Six cables rise along the steering axis of a driverless truck's drive unit, and their lower clamp must turn with the unit, ±95°. Design its carrier. Heights count from the brake's top face, which offers two M6 screws, 48.5 mm to either side of the axis and 28 mm behind it. On the same face sits an encoder 58 mm across and 32 mm high, whose flange reaches 42 mm sideways and 13 mm fore and aft. Cables up to 11 mm thick come in from the front and left at 44 mm and must bend upright. The clamp needs a 44 mm hole on the axis and M4 threads 38 mm before and behind it, and is 22 mm high. Its fixed partner grips the cables from 504 mm upward; keep 350 mm of cable free between them. A fitter may pull with 100 N. 200 a year.

The clamp must hang over the encoder while cables enter from the front and left, so I put the support at the rear, where the brake's screws are. I fold one C from 3 mm mild steel: a foot under the two brake screws, an upright 54 mm behind the axis, and a shelf over the encoder.

The shelf's top lies at 90 mm. That leaves 43 mm from the incoming cables' centre lines to the shelf for their bend, and 392 mm free above the clamp. The worst pull is back and up at the clamp's top, which lies 112 mm above the upright's foot and 52 mm in front of it, so the lever is 124 mm: 100 N then bends the upright with 12.4 Nm, and at 62 mm wide it sees 130 MPa, against a yield of 235.

The foot widens to 117 mm to reach its screws, and ends 18 mm behind the axis, 5 mm clear of the encoder's flange. A 62 mm arc is cut from it round the encoder's body. Sheet this thin holds few threads, so the shelf gets holes for M4 clinch nuts. Laser and press brake make it without a tool, and zinc plating protects it.

The part in CadQuery (millimetres):

```python
"""Clamp bracket. Stands under two of the brake's screws, and holds the lower clamp of the steered leads over the encoder.
z counts from the floor, and the brake's top face lies at z = 662.05. The steering axis is x = y = 0, and +y is the front."""

import math
import cadquery as cq


def sin(degrees):
    return math.sin(math.radians(degrees))


def cos(degrees):
    return math.cos(math.radians(degrees))


def polar(radius, angles, centre=(0, 0)):
    return [(centre[0] + radius * cos(a), centre[1] + radius * sin(a)) for a in angles]


T3 = 3.04
T19 = 19.05
CLEAR = {3: 3.4, 4: 4.5, 5: 5.5, 6: 6.6, 8: 9, 10: 11, 12: 13.5, 16: 17.5}
CLINCH = {4: (5.4, 7.9, 2), 6: (8.7, 11, 4)}  # clinch nuts: hole, body, high
DRIVE_PLATE_Z = 300
DRIVE_TOP = DRIVE_PLATE_Z + T19
SLEW = (160, 295, 35)
SLEW_RECESS = 3
SEAT_Z = DRIVE_TOP - SLEW_RECESS
SLEW_TOP = SEAT_Z + SLEW[2]
GEAR_W = 22
GEAR_HUB = 2
GEAR_TOP = SLEW_TOP + GEAR_HUB + GEAR_W
ENCODER_D = 58
MOTOR_H = 230
BRAKE = (128, 57)
BRAKE_SCREWS = polar(56, (90, 210, 330))
ENCODER_Z = MOTOR_H + BRAKE[1]
TWIST_Z = 752
TWIST_HOLE = 44
CLAMP_SCREWS = [(0, -38), (0, 38)]
CLAMP_BRACKET = (31, -54, 48)


def level(z):
    return cq.Workplane("XY", origin=(0, 0, z))


(half, back, reach), foot, screws = CLAMP_BRACKET, GEAR_TOP + ENCODER_Z, BRAKE_SCREWS[1:]
(x, y), bend = screws[1], 2 * T3
inner = bend - T3

strip = (
    cq.Workplane("YZ")
    .moveTo(reach, TWIST_Z)
    .lineTo(back + bend, TWIST_Z)
    .tangentArcPoint((-bend, -bend))
    .lineTo(back, foot + bend)
    .tangentArcPoint((bend, -bend))
    .lineTo(y, foot)
    .lineTo(y, foot + T3)
    .lineTo(back + bend, foot + T3)
    .tangentArcPoint((-inner, inner))
    .lineTo(back + T3, TWIST_Z - bend)
    .tangentArcPoint((inner, inner))
    .lineTo(reach, TWIST_Z - T3)
    .close()
    .extrude(half, both=True)
)

front, rear = y + 10, back + bend + 3
flange = (
    level(foot)
    .center(0, (front + rear) / 2)
    .rect(2 * (x + 10), front - rear)
    .extrude(T3)
    .edges("|Z")
    .fillet(6)
)

bracket = (
    strip.union(flange)
    .cut(level(foot).circle((ENCODER_D + 4) / 2).extrude(T3))
    .cut(level(foot).pushPoints(screws).circle(CLEAR[6] / 2).extrude(T3))
    .cut(level(TWIST_Z - T3).circle(TWIST_HOLE / 2).extrude(T3))
    .cut(level(TWIST_Z - T3).pushPoints(CLAMP_SCREWS).circle(CLINCH[4][0] / 2).extrude(T3))
)

result = bracket
```
